This shaft carries the aluminium rotor of a small vacuum turbine at 90,000 rpm, upright, with the rotor at up to 100 °C. Heights in mm are from the lower face of its ball bearing.
- Ball bearing: bore 5, at 0 to 5. A nut clamps it from below: pilot bore 5.015 at -3.6 to 0, then M4 down to -11.
- Fixed bore of 13 at 6.6 to 9.7.
- Motor magnet: bore 10, at 13.7 to 27.7, bonded on.
- Fixed motor windings round the shaft: bore 19, up to 30.7.
- Rotor: bore 14 H5, at 45.7 to 68.2; must never loosen.
- Safety bearing: bore 4, at 72.35 to 76.35; 0.1 to 0.2 radial clearance in normal running.
- It must be held from above, through the rotor's 29 mm well, while the nut is tightened.
- 3,000 a year.

Stainless 420 can be hardened and then ground, which the bearing and rotor fits need. The blank is turned first, with grinding stock.

The rotor's seat is 14.055 mm, 0/-0.005, so it grips by 0.042 to 0.055 mm; speed and heat take an estimated 0.039. Heating the rotor to 160 °C opens its bore by only 0.046 mm, so the shaft is cooled as well for assembly.

A 16 mm collar between magnet and rotor is the stop for both, and clears the motor's windings by 1.5 mm. The bearing sits on a 5.005 mm journal against an 8 mm shoulder. The same journal runs on down to centre the nut. Below it a 1.6 mm relief separates thread and ground surface.

Above the rotor a hexagon, 7 mm across flats and 3 mm high, takes a socket. The tip is 3.7 mm, which leaves 0.15 mm all round in the safety bearing.

CAD program (FreeCAD, mm):

```python
"""Shaft, upright. The solid's z = 0 is its lower end, 9.8 below the ball bearing's lower face.
The heights in the constants count from the machine's underside, where that face is at 29.3."""

import FreeCAD as App
import Part
from FreeCAD import Vector

M4_D = 4
EDGE = 0.3
SLIP = 0.04  # play of a locating fit


def section(*corners, foot=0):
    """Half section of a round piece from corners (diameter, height[, chamfer]): out, up the outside, down the inside."""
    spots = [Vector(d / 2, 0, z - foot) for d, z, *_ in corners]
    points = []
    for k, (spot, corner) in enumerate(zip(spots, corners)):
        neighbours = spots[k - 1], spots[(k + 1) % len(spots)]
        points += [spot + (n - spot).normalize() * corner[2] for n in neighbours] if any(corner[2:]) else [spot]
    return points


BELL_TOP = 75
ROTOR_BORE = 14
WELL_Z = 97.5
SAFETY_BORE = 4
SAFETY_GAP = 0.15
BEARING_BORE = 5
BEARING_H = 5
MOUNT_Z = 29
MOUNT_TOP = 37
FLOAT = 0.3
BEARING_Z = MOUNT_Z + FLOAT
SLEEVE_BORE = 10
SLEEVE_Z = 43
SLEEVE_H = 14
SHAFT_Z, SHAFT_TOP, SHOULDER_D, COLLAR_D = 19.5, 106.5, 8, 16
SHAFT_FLATS, HEXAGON_TOP = 7, WELL_Z + 3  # a socket holds the shaft here while the conical nut is tightened
SHRINK = 0.055  # 0.042 at the least, of which speed and a rotor at 100 C take 0.039; the shaft drops in with 0.015 of play or more
RELIEF_ROOT, RELIEF_Z, RELIEF_WIDTH = 3, SHAFT_Z + 5, 1.6
JOURNAL_Z = RELIEF_Z + RELIEF_WIDTH
SHAFT_STEPS = {  # diameter, low, high, low edge, high edge
    "thread": (M4_D, SHAFT_Z, RELIEF_Z, 0.5, 0),
    "relief": (RELIEF_ROOT, RELIEF_Z, JOURNAL_Z, 0, 0),
    "journal": (BEARING_BORE + 0.005, JOURNAL_Z, BEARING_Z + BEARING_H, 0.2, 0),
    "shoulder": (SHOULDER_D, BEARING_Z + BEARING_H, MOUNT_TOP, 0.2, 0),
    "magnet seat": (SLEEVE_BORE - SLIP, MOUNT_TOP, SLEEVE_Z + SLEEVE_H, 0.2, 0),
    "collar": (COLLAR_D, SLEEVE_Z + SLEEVE_H, BELL_TOP, 0.2, EDGE),
    "rotor seat": (ROTOR_BORE + SHRINK, BELL_TOP, WELL_Z, 0, EDGE),
    "hexagon": (SHOULDER_D, WELL_Z, HEXAGON_TOP, 0, EDGE),
    "tip": (SAFETY_BORE - 2 * SAFETY_GAP, HEXAGON_TOP, SHAFT_TOP, 0, EDGE)}
SHAFT = section(
    (0, SHAFT_Z),
    *[corner for d, low, high, low_edge, high_edge in SHAFT_STEPS.values()
      for corner in ((d, low, low_edge), (d, high, high_edge))],
    (0, SHAFT_TOP), foot=SHAFT_Z)


def turned(half_section):
    """A half section revolved about z."""
    face = Part.Face(Part.makePolygon(half_section + half_section[:1]))
    return face.revolve(Vector(0, 0, 0), Vector(0, 0, 1), 360)


blank = turned(SHAFT)
count = 6
across = SHAFT_FLATS
height = HEXAGON_TOP - WELL_Z
z = WELL_Z - SHAFT_Z

box = Part.makeBox(across, 2 * across, height, Vector(across / 2, -across, z))
flats = [box.rotated(Vector(0, 0, 0), Vector(0, 0, 1), k * 360 / count) for k in range(count)]

result = blank.cut(flats).removeSplitter()
Part.show(result)
```
